Grease must stay in a tensioner bearing and dust out, at 7,000 turns a minute and -40 to 120 °C, with two of these in each of 300,000 bearings a year. Heights start at a shoulder in the turning outer ring, which reaches inward to 46.8 mm diameter: a groove 49.8 mm across runs from there to 1 mm, closed by a 49 mm lip, and a steel stiffening disc, 44 to 48.4 mm and 0.3 mm thick, lies on the shoulder. The standing inner ring has a ground land of 39.2 mm; a cover comes as near as 1.5 mm outside, the ball cage to 1 mm inside, and the part must push in by hand force and hold itself.

The lip rubs at π × 0.0392 × 7,000 / 60 = 14 m/s in hot grease, so I choose FKM rubber, moulded onto the steel disc.

At the rim a bead 50.1 mm across snaps behind the 49 mm lip and is squeezed 0.15 mm in the groove. The rubber there is 1 mm thick, the width of the groove, and forms a 0.7 mm skin on the disc's outer face. The disc's bore stays bare, so that a step in the mould can centre it.

From the disc inward the rubber is free for 2.5 mm and slants towards the balls. This neck bends to take up the lip's 0.15 mm of interference, which keeps the pressure low. I expect about 4 N around the lip, and drag and heat are to be tested. FKM stiffens below about -20 °C, so the cold start needs a test as well.

The part in FreeCAD (millimetres):

```python
"""Seal. A bead for the groove, a skin on the insert, and a free neck that bends, with a lip that slants toward the balls. The insert's bore stays bare."""

import FreeCAD as App
import Part
from FreeCAD import Vector

inner_land_d = 39.2
groove_w = 1
groove_d = 49.8
keeper_d = 49
insert_t, insert_d, bead_squeeze, bead_flat = 0.3, (44, 48.4), 0.15, (0.5, 0.7)
lip_squeeze, lip_w, lip_flat, lip_drop, knee_r, neck_r = 0.15, 0.4, 0.25, 0.3, 20, 20.6  # a lip presses with 4 N, and the two drag 0.05 Nm

lip, bead, keeper, edge = inner_land_d / 2 - lip_squeeze, groove_d / 2 + bead_squeeze, keeper_d / 2, insert_d[1] / 2
profile = [(lip, -lip_drop), (lip + lip_w, -lip_drop), (neck_r, insert_t), (edge, insert_t), (edge, 0), (keeper - 0.1, 0),
           *[(bead, z) for z in bead_flat], (keeper, groove_w), (knee_r, groove_w), (lip, lip_flat - lip_drop)]
points = [Vector(r, 0, z) for r, z in profile]
seal = Part.Face(Part.makePolygon(points + points[:1])).revolve(Vector(0, 0, 0), Vector(0, 0, 1), 360)

result = seal
Part.show(result)
```
